The head of a gripper's arm has a plate on two guide rods and, ahead of it, a jaw that presses on a reel; this part is the left of two that join them. Distances run forward from the rods' plane and sideways from the head's middle. The plate is 120 mm wide, its front edge lies 30 mm ahead, its outer face 15 mm further out than the jaw's back, and it sends M8 screws outward 43 mm aside, 21 mm before and behind the rods. The jaw is held by M6 screws 37 mm aside, 44 and 106 mm ahead. Between the two cheeks a cylinder 52 mm square must fit. The reel pushes the jaw outward up to 164 mm ahead with 710 N, shared by both; room ends 90 mm outward of the jaw's back. Yearly need: 36.

The load is a lever: half of 710 N, 164 mm ahead of the rods. A deep side wall resists that best, so the cheek stands on edge, 74 mm high, and tapers toward the front. I mill it from 6061 flat bar, since it moves with the slide and should be light.

Its inner face lies 27 mm from the middle, which leaves the cylinder 1 mm on each side. The front part is 20 mm thick, while over the plate it widens to 33 mm to reach the M8 screws. A step hooks over the plate's front edge and sets the cheek's place.

Two pockets in the inner face leave a 6 mm web. Just ahead of the plate, the 23 × 20 mm bar under the pocket would alone see about 35 MPa at the M6 hole, so the rest is there for stiffness. The M8 threads are 19 mm deep and the M6 threads 16 mm, as aluminium needs. A 25 mm window passes through the web.

The part in CadQuery (millimetres):

```python
"""Left cheek.

x = 0 is its inner face, 27 mm left of the head's middle. y runs to the rear, and the rods' plane is y = 62. z runs outward from the jaw's back.
"""

import cadquery as cq

PITCH = {4: 0.7, 5: 0.8, 6: 1, 8: 1.25, 10: 1.5, 12: 1.75, 16: 2}  # ISO metric coarse
ROD_Y = 62
HEAD_IN = 630
HEAD_W = 120
HEAD_D = 60
HEAD_T = 25
HEAD_OUT, HEAD_FRONT, HEAD_REAR = HEAD_IN + HEAD_T, ROD_Y - HEAD_D / 2, ROD_Y + HEAD_D / 2
HEAD_SCREW_X, HEAD_SCREW_Y = 43, 21
JAW_IN = 628
JAW_T = 12
JAW_OUT = JAW_IN + JAW_T
JAW_SCREW_X, JAW_SCREW_ROWS = 37, (18, -44)
CHEEK_X, CHEEK_T, CHEEK_FRONT, CHEEK_OUT, CHEEK_TIP, CHEEK_HEEL = 27, 20, -100, 714, (660, 685), -60
CHEEK_WINDOW, CHEEK_WEB, CHEEK_RIM = (-8, 684, 25), 6, 6  # the window's y, distance from the gripper's axis (the jaw's back is at 640) and diameter; wall and rim of the pockets
SIDES = (-1, 1)


def tapped(places, d, depth):
    """Blind threads going up from these places, drilled three pitches deeper."""
    pitch = PITCH[d]
    threads = cq.Workplane("XY").pushPoints(places).circle(d / 2).extrude(depth)
    drills = cq.Workplane("XY").pushPoints(places).circle(round(d - pitch, 1) / 2).extrude(depth + 3 * pitch)
    return threads.union(drills)


def outline(*corners):
    """A polygon; a third number rounds that corner."""
    points = [c[:2] for c in corners]
    flat = cq.Sketch().polygon(points + points[:1])
    for x, y, radius in (c for c in corners if len(c) == 3):
        flat = flat.reset().vertices(cq.selectors.NearestToPointSelector((x, y, 0))).fillet(radius)
    return flat.reset()


def cheek_side():
    """A cheek seen from the side, before its seat is cut: y, and the height above the jaw's back."""
    tip, top = [r - JAW_OUT for r in CHEEK_TIP], CHEEK_OUT - JAW_OUT
    return outline((HEAD_REAR, 0), (HEAD_REAR, top, 12), (HEAD_FRONT - 10, top, 30), (CHEEK_FRONT, tip[1], 3), (CHEEK_FRONT, tip[0], 3), (CHEEK_HEEL, 0, 6))


CHEEK_THREADS = (([(CHEEK_X - HEAD_SCREW_X, ROD_Y + side * HEAD_SCREW_Y, HEAD_OUT - JAW_OUT) for side in SIDES], 8, 19), ([(CHEEK_X - JAW_SCREW_X, y, 0) for y in JAW_SCREW_ROWS], 6, 16))


def cheek_pockets():
    """In the inner face, each with its depth: one over the jaw, one over the head plate."""
    top, front, rear = CHEEK_OUT - JAW_OUT - CHEEK_RIM, HEAD_FRONT - CHEEK_RIM, HEAD_REAR - CHEEK_RIM
    return [(outline((front - 2, 23, 7), (front - 2, top - 1, 7), (CHEEK_FRONT + 14, 41, 7), (CHEEK_FRONT + 14, 23, 7)), CHEEK_T - CHEEK_WEB),
            (outline((rear, 43, 7), (rear, top, 7), (front + 12, top, 7), (front + 12, 43, 7)), HEAD_W / 2 - CHEEK_X - CHEEK_WEB)]


def make_left_cheek():
    """Its inner face is x = 0; it hooks over the head plate's front edge."""
    wide, (y, r, window) = HEAD_W / 2 - CHEEK_X, CHEEK_WINDOW
    corner = (False, False, False)
    cheek = (
        cq.Workplane("YZ").placeSketch(cheek_side()).extrude(-wide)
        .cut(cq.Workplane("XY", origin=(-wide, HEAD_FRONT, 0)).box(wide, HEAD_D, HEAD_OUT - JAW_OUT, centered=corner))
        .cut(cq.Workplane("XY", origin=(-CHEEK_T - wide, CHEEK_FRONT, 0)).box(wide, HEAD_FRONT - CHEEK_FRONT, CHEEK_OUT - JAW_OUT, centered=corner))
    )
    for pocket, deep in cheek_pockets():
        cheek = cheek.cut(cq.Workplane("YZ").placeSketch(pocket).extrude(-deep))
    cheek = cheek.cut(cq.Workplane("YZ").moveTo(y, r - JAW_OUT).circle(window / 2).extrude(-CHEEK_T))
    for places, d, depth in CHEEK_THREADS:
        cheek = cheek.cut(tapped(places, d, depth))
    return cheek


result = make_left_cheek()
```
